About 36 W of a server card's heat has to pass into the air through this part, one of several blocks on a common cooler.

- Datum: x from the board's front edge, y from its gold edge, z from its top face, in mm.
- It is soldered to a flat, nickel-plated face at z 6.5.
- Length: x 59 to 153.5. Another block touches it at x 59.
- Width: y 62.5, where a free air lane for other parts begins, to y 84.8, where the next block touches it.
- Nothing may stand above z 34.8.
- Air at 35 °C and 3 m/s flows along x. It must not escape through the top.
- The cooler's mass matters: this part may weigh 40 g.
- 50,000 a year.

Thin plates give the most area for 40 g, so the block is made of twelve aluminium 1050 fins, 0.3 mm thick, 94.5 mm long and 27 mm high, ending at z 33.5. In copper the same block would weigh over 80 g.

At 2 mm pitch there are eleven channels, 1.7 mm wide. Their side walls come to 11 x 2 x 94.5 x 26.4 = 55,000 mm². At an assumed 30 W/m²K, 36 W needs about 22 K between walls and air. The fins are cooler toward the top, with an efficiency of about 83%, so their feet must be 22 / 0.83 = 26 K above the air. At 3 m/s the channels pass 11 x 1.7 x 26.4 mm² x 3 m/s = 1.5 l/s, which 36 W warms by about 21 K, or 10.5 K on average. The feet thus come to about 37 K above the inlet, or 72 °C, to be tested.

Every fin but the last has a flange at top and foot that reaches to the next one. The foot flanges make a continuous face for the solder, and the top ones close the channels so the air stays between the fins.

One stamped outline serves all fins but the last, and the plates are zipped together by locks. At four places along the top the edge steps down by 0.2 mm over a length of 2 mm for them. Nickel plating lets the solder wet the aluminium.

CAD program (CadQuery, mm):

```python
"""Near fins."""

import cadquery as cq

BASE_TOP = 6.5
FIN_T, FIN_PITCH, FIN_H, FIN_Y = 0.3, 2, 27, 62.5
LOCK_XS, LOCK_W, LOCK_DEPTH = (33, 48, 67, 82, 104, 139), 2, 0.2
FIN_FRONT, FIN_REAR, FIN_NOTCH, FIN_STEP, BASE_FRONT, WELL = 25.5, 153.5, 145.5, 37.5, 59, (88.5, 99)
WELL_Y = FIN_Y + 11 * FIN_PITCH + FIN_T
FAR_Y = WELL_Y + 6 * FIN_PITCH
STACKS = {  # from x, to x, the first fin's y, fins, whether the last has flanges
    "near": (BASE_FRONT, FIN_REAR, FIN_Y, 12, False),
    "near_front": (FIN_FRONT, BASE_FRONT, FIN_Y + 2 * FIN_PITCH, 10, False),
    "well_front": (FIN_FRONT, WELL[0], WELL_Y, 6, True),
    "well_rear": (WELL[1], FIN_NOTCH, WELL_Y, 6, True),
    "far": (FIN_STEP, FIN_NOTCH, FAR_Y, 8, False),
    "far_front": (FIN_FRONT, FIN_STEP, FAR_Y, 7, False)}


def fin_top(x0, x1):
    """A fin's upper edge in x and z, which steps down at each lock."""
    top, edge = BASE_TOP + FIN_H, []
    for x in (x for x in LOCK_XS if x0 < x < x1):
        edge += [(x - LOCK_W / 2, top), (x - LOCK_W / 2, top - LOCK_DEPTH), (x + LOCK_W / 2, top - LOCK_DEPTH), (x + LOCK_W / 2, top)]
    return [(x0, top), *edge, (x1, top)]


stack = "near"

# Plates whose flanges close the top and the foot; the hooks in their locks are left out
x0, x1, y, count, flanged = STACKS[stack]
channels, edge = count if flanged else count - 1, fin_top(x0, x1)[::-1]
fins = (
    cq.Workplane("XZ", origin=(0, y, 0))
    .polyline([(x0, BASE_TOP), (x1, BASE_TOP), *edge])
    .close()
    .extrude(-channels * FIN_PITCH - (0 if flanged else FIN_T))
)
channel = (
    cq.Workplane("XZ", origin=(0, y + FIN_T, 0))
    .polyline([(x0, BASE_TOP + FIN_T), (x1, BASE_TOP + FIN_T), *[(x, z - FIN_T) for x, z in edge]])
    .close()
    .extrude(FIN_T - FIN_PITCH)
)
for k in range(channels):
    fins = fins.cut(channel.translate((0, k * FIN_PITCH, 0)))

result = fins
```
